- Each battery pack in a drone is held down by one hook-and-loop strap. This piece anchors one end of it, and must let the strap be threaded by hand through the body's top opening.
- Number: 480 a year.
- Heights are from the underside of the deck that it is fixed to, an aluminium sheet 1.5 mm thick. The deck may be slotted, and its underside can be reached during assembly.
- The rim of the body's opening lies 38 mm up. The strap has to pass above it.
- Sideways there are 8 mm between the pack's side and the edge of the opening, for this piece and the strap.
- Strap: webbing 20 mm wide and 1.2 mm thick, which sharp edges would cut.
- Load: a 1.7 kg pack in a 10 g jolt pulls upward with 170 N, so 85 N on each end.

The pull is straight up and the space is narrow, so a flat plate on edge fits best. I cut it by laser from 3 mm 7075, which leaves 5 mm of the 8 for the strap and some play.

The plate is pushed up through a slot in the deck until its head, 36 mm wide under a 30 mm body, bears on the underside. The strap then pulls the head against the deck, and the adhesive only keeps the eye from dropping or rattling.

Its top lies 52 mm up. The strap's slot, 23 × 4 mm, begins at 42 mm, so it lies 4 mm above the rim where fingers can reach it. The bar over it is 6 mm high: 85 N spread over 23 mm gives 244 N mm, or 14 MPa on 18 mm³. The plates are tumbled until the edges no longer cut webbing, then anodised.

The model, in CadQuery:

```python
"""Strap eye."""

import cadquery as cq

STRAP_W = 20
EYE = (30, 3, 52)
EYE_BAR = 6
EYE_HEAD = (36, 4)


def eye(thickness):
    """The eye drawn flat, with y as the height above the deck's underside. It is pushed up through the deck, and its head bears under it."""
    body = (
        cq.Workplane("XY")
        .box(EYE[0], EYE[2], thickness, centered=(True, False, False))
        .edges("|Z and >Y")
        .fillet(3)
    )
    head = (
        cq.Workplane("XY", origin=(0, -EYE_HEAD[1] / 2, 0))
        .box(*EYE_HEAD, thickness, centered=(True, True, False))
        .edges("|Z")
        .fillet(1)
    )
    slot = (
        cq.Workplane("XY", origin=(0, EYE[2] - EYE_BAR - 4 / 2, 0))
        .box(STRAP_W + 3, 4, thickness, centered=(True, True, False))
        .edges("|Z")
        .fillet(1.5)
    )
    return body.union(head).cut(slot)


thickness = EYE[1]

result = eye(thickness)
```
